This plate is one side of the low leg that joins a stacker truck's body to its load wheel, and it carries the wheel's stub axle. Taking the base plate's top and the bulkhead's rear face as zero, both welded to it, the axle's centre lies 70 mm up and 749 mm back; the axle has a 60 mm spigot, 14 mm long, and a 130 mm flange, 14 mm thick, held by six M12 × 30 screws on a 100 mm circle, and round it a mudguard of 150 mm outer radius is welded to the outer face from 40° above the rear horizontal over the top to 215°. A platform, 10 mm thick with its top 140 mm up, meets the inner face, the wheel loads the axle with 12.4 kN in a plane 70 mm outside the plate, the fork carriage passes 208 mm behind the axle, and 80 plates are needed a year.

The plate has to hold the axle square and carry 12.4 kN back to the bulkhead. It is 20 mm S355, laser cut, 899 mm long and 140 mm high, level with the platform's top. Taken alone as a cantilever, without base plate or platform, it sees 12.4 kN × 749 mm on 65,300 mm³, or 142 MPa.

Round the axle the outline rises to a 150 mm radius, so that the mudguard has an edge to be welded to. The plate ends in a straight edge 150 mm behind the axle, 58 mm short of the carriage.

The wheel's offset tilts the flange with 868 N m, which is about 5 kN on the worst screw. The M12 threads go right through, and the screws use 16 of the 20 mm.

The 60 mm seat is milled and the threads are cut in the loose plate. The mast's portal, a 15 mm plate welded in between the legs, stands right on the axles' line, so no mandrel can pass from seat to seat. During welding the fixture holds each seat on a 60 mm plug of its own, put in from outside, and the two plugs are in line.

The model, in CadQuery:

```python
"""Leg plate, seen from the side: x runs back, y up from the floor, z through the thickness.

The bulkhead's rear face lies at x = 438 and the base plate's top at y = 70.
"""

import math
import cadquery as cq

CLEARANCE = 50
REAR_Y = 678
BASE_T = 20
WALL_T = 5
BULKHEAD_T = 8
BULKHEAD_Y = 430
FLOOR_Z = CLEARANCE + BASE_T
BAY_Y = (BULKHEAD_Y + BULKHEAD_T, REAR_Y - WALL_T)
LEG_T = 20
LEG_TOP = 210
AXLE_Y = 1187
LOAD_WHEEL_D = 280
AXLE_Z = LOAD_WHEEL_D / 2
FENDER_R = 150
LEG_END_Y = AXLE_Y + FENDER_R
AXLE_PILOT = (60, 14)
AXLE_PCD = 100
AXLE_SCREWS = 6

# half the fender's width where it rises out of the leg's top edge
fender_half = math.sqrt(FENDER_R**2 - (LEG_TOP - AXLE_Z) ** 2)

plate = (
    cq.Workplane("XY")
    .moveTo(BAY_Y[0], FLOOR_Z)
    .lineTo(LEG_END_Y, FLOOR_Z)
    .lineTo(LEG_END_Y, LEG_TOP)
    .lineTo(AXLE_Y + fender_half, LEG_TOP)
    .threePointArc((AXLE_Y, AXLE_Z + FENDER_R), (AXLE_Y - fender_half, LEG_TOP))
    .lineTo(BAY_Y[0], LEG_TOP)
    .close()
    .extrude(LEG_T)
)

axle_holes = (
    cq.Workplane("XY", origin=(AXLE_Y, AXLE_Z, 0))
    .circle(AXLE_PILOT[0] / 2)
    .polarArray(AXLE_PCD / 2, 0, 360, AXLE_SCREWS)
    .circle(12 / 2)
    .extrude(LEG_T)
)

result = plate.cut(axle_holes)
```
